The spring can behind each robot arm's shoulder is open at the back. Close it, to keep dirt and fingers away from the moving piston. The can's rear face is a ring from 280 to 310 mm in diameter, with six M6 threads, 13 mm deep, on a 295 mm circle. With the arm upright the piston comes within 4 mm of that face, so nothing may stand into the can. The springs don't press on this part while the rod is pinned to the arm, but a fitter may lean on its middle with 1 kN. If that pin is drawn with the arm upright, the springs push the piston back with about 14 kN, and the rod's eye meets the can's front only after 7 mm. It must come off with ordinary tools. The hall is dry and indoors. Quantity: 180 a year.

A flat disc does this. It is laser-cut from mild steel, so it needs no tooling at 180 a year, and painted.

The thickness follows from the 4 mm gap. Held at its screw circle, a 5 mm disc gives about 0.5 mm under 1 kN in the middle. At 3 mm it would give over 2 mm and use up half the gap. The inner side is plain, so the piston has nothing to meet.

The disc is 310 mm across, flush with the can's rim. Six 6.6 mm holes on the 295 mm circle leave 4.2 mm of metal outside each hole, and the 10 mm screw heads stay within the edge. M6 × 16 screws reach 11 mm into the threads.

One hazard stands. With the rod's pin out, the piston meets the cover after 4 mm, 3 mm before the eye would stop it, and whoever then undoes the screws has about 14 kN behind the cover. The springs drive it out by 3 mm, with a jump if the last screws give way, before the eye lands on the can and holds them. Before the pin is drawn, a forked 10 mm plate must go round the rod, between eye and can. It slips in with the arm leaned 10°, and as the arm comes back the eye rests on it, with the piston still 7 mm from the cover. Whoever comes to the screws can't see whether this was done, so the cover carries a warning on its outer side: "Loaded springs. Undo these screws only with the rod pinned to the arm, or with the 10 mm forked plate between eye and can." It is a printed film, 200 × 100 mm, stuck on the paint in the middle, clear of the screw heads. It holds no spring back; only the pin or the plate does that.

CAD program (build123d, mm):

```python
"""Balancer cover."""

import math
from build123d import *

CLEAR = {3: 3.4, 4: 4.5, 5: 5.5, 6: 6.6, 8: 9, 10: 11, 12: 13.5, 16: 17.5, 20: 24}
CAN_D = 300
CAN_PCD = 295
COVER_T = 5
HERE = Location()


def lift(z):
    return Pos(0, 0, z)


def polar(r, angle):
    return r * math.cos(math.radians(angle)), r * math.sin(math.radians(angle))


def circle_of(pcd, count, start=None):
    return [polar(pcd / 2, (180 / count if start is None else start) + 360 * k / count) for k in range(count)]


def point(place, x=0, y=0, z=0):
    return (place * Pos(x, y, z)).position


def way(place, x=0, y=0, z=1):
    return point(place, x, y, z) - point(place)


def discs(d, at=((0, 0),)):
    with BuildSketch() as sketch:
        with Locations(*at):
            Circle(d / 2)
    return sketch.sketch


def pad(sketch, z0, z1, place=HERE, mode=Mode.ADD):
    """Extrudes a sketch from z0 to z1 of a place."""
    extrude(sketch.moved(place * lift(z0)), z1 - z0, dir=way(place), mode=mode)


def pocket(sketch, z0, z1, place=HERE):
    pad(sketch, z0, z1, place, Mode.SUBTRACT)


CAN_SCREWS = circle_of(CAN_PCD, 6)

with BuildPart() as cover:
    pad(discs(CAN_D + 10), 0, COVER_T)  # the spring warning is stuck on the outer side, at z = COVER_T
    pocket(discs(CLEAR[6], CAN_SCREWS), 0, COVER_T)

result = cover.part
```
